Job: end piece of the innermost drive shaft in a robot's forearm. It carries the drive from a steel tube into a small bevel gear at the wrist, and the wrist must slide on and off it. 1,500 a year.

Positions are measured back from the wrist centre:
- Bevel gear's hub: internal involute spline, module 0.6, 22 teeth, bore Ø12.5, from 17 to 39 mm.
- Drive tube: Ø20 with a 2.5 mm wall, ending at 128 mm. Its end is ground to Ø15.4 inside, 14 mm deep.
- Between 43 and 108 mm it passes through another hollow shaft, bore Ø19, which turns at its own speed.

Torque from the motor is 31 N m at peak, at up to 2,340 rpm. The joint to the tube is never opened.

Torque has to pass through a Ø19 hole without touching it, so the shank is Ø16, with 1.5 mm clear all round. It stays solid; there is nothing to lead through it.

The spline runs from 19 to 39 mm, and the first 3 mm are tapered to find the hub. Behind it the hob needs a waist, Ø11.6 over 8 mm. That is the weakest section: 16 × 31,000/(π × 11.6³) = 101 MPa of shear at peak, which this steel carries easily.

At the tube, a Ø20 collar meets the tube's end flush, and a 12 mm spigot, 0.02 mm over the bore, is pressed in. A laser weld all round the seam then carries the torque. The collar's edge at the seam is turned sharp: a 0.5 mm chamfer, as on the collar's other edge, would leave a groove where the weld should close flush, as no filler is added.

16MnCr5 gives a hard spline that does not wear as the wrist slides on. The hardening stops short of the seam, because a hard case would crack when welded.

CAD program (CadQuery, mm):

```python
"""Twist stub."""

import math
import cadquery as cq

FOREARM_LENGTH = 1020
LEAD = 0.5  # lead-in chamfer of seats and turned edges
PRESS = 0.02  # on the diameter of a spigot that is pressed into a drive tube
TAPER = (1.2, 3)
PRESSURE_ANGLE = 20
SHAFT_D, SHAFT_WALL, SHAFT_END = 20, 2.5, 892
SHAFT_SPIGOT, SHAFT_GRIND = 12, 0.4  # a splined stub is pressed into the tube's ground end up to its shoulder, and laser-welded all round
SPLINE_PLAY = 0.03
MODULE, TEETH, WAIST_D = 0.6, 22, 11.6
TWIST_SPLINE = (19, 39)
WAIST = 8  # length of the waist that the hob runs out in
SHANK_D, SHANK_END = 16, 112


def polar(radius, angle):
    return radius * math.cos(math.radians(angle)), radius * math.sin(math.radians(angle))


def half_tooth(module, teeth, radius, backlash):
    """Half the angle, in degrees, that an involute tooth takes at a radius."""
    pitch, pressure = module * teeth / 2, math.radians(PRESSURE_ANGLE)
    here = math.acos(min(1, pitch * math.cos(pressure) / radius))
    return math.degrees((math.pi * module / 2 - backlash) / (2 * pitch) + math.tan(pressure) - pressure - math.tan(here) + here)


def tip_d(module, teeth):
    return module * (teeth + 2)


def tooth_gaps(module, teeth, z0, z1, backlash):
    """What the hob takes away; a tooth stands on +x."""
    pitch = module * teeth / 2
    root, tip = pitch - 1.25 * module, pitch + 1.1 * module
    start = pitch * math.cos(math.radians(PRESSURE_ANGLE))
    middle = (2 * start + tip) / 3
    at_start, at_middle, at_tip = (half_tooth(module, teeth, r, backlash) for r in (start, middle, tip))

    gaps = cq.Workplane("XY", origin=(0, 0, z0)).circle(tip + module)
    gaps = gaps.moveTo(*polar(root, at_start - 360 / teeth))
    for k in range(teeth):
        angle = 360 * k / teeth
        gaps = (
            gaps.lineTo(*polar(root, angle - at_start))
            .lineTo(*polar(start, angle - at_start))
            .threePointArc(polar(middle, angle - at_middle), polar(tip, angle - at_tip))
            .lineTo(*polar(tip, angle + at_tip))
            .threePointArc(polar(middle, angle + at_middle), polar(start, angle + at_start))
            .lineTo(*polar(root, angle + at_start))
        )
    return gaps.close().extrude(z1 - z0)


# From the wrist centre back: the spline in a mitre gear, the waist, the shank, and the collar and spigot at the tube
z0, z1 = TWIST_SPLINE
tube = FOREARM_LENGTH - SHAFT_END
end = tube + SHAFT_SPIGOT
tip_r = tip_d(MODULE, TEETH) / 2
collar_r = SHAFT_D / 2
spigot_r = (SHAFT_D - 2 * SHAFT_WALL + SHAFT_GRIND + PRESS) / 2

blank = (
    cq.Workplane("XZ")
    .polyline([
        (0, z0),
        (tip_r - TAPER[0], z0),
        (tip_r, z0 + TAPER[1]),
        (tip_r, z1),
        (WAIST_D / 2, z1),
        (WAIST_D / 2, z1 + WAIST),
        (SHANK_D / 2, z1 + WAIST),
        (SHANK_D / 2, SHANK_END),
        (collar_r - LEAD, SHANK_END),
        (collar_r, SHANK_END + LEAD),
        (collar_r, tube),  # the collar's edge at the weld stays sharp
        (spigot_r, tube),
        (spigot_r, end - LEAD),
        (spigot_r - LEAD, end),
        (0, end),
    ])
    .close()
    .revolve(360, (0, 0, 0), (0, 1, 0))
)

result = blank.cut(tooth_gaps(MODULE, TEETH, z0 - 1, z1 + 1, SPLINE_PLAY))
```
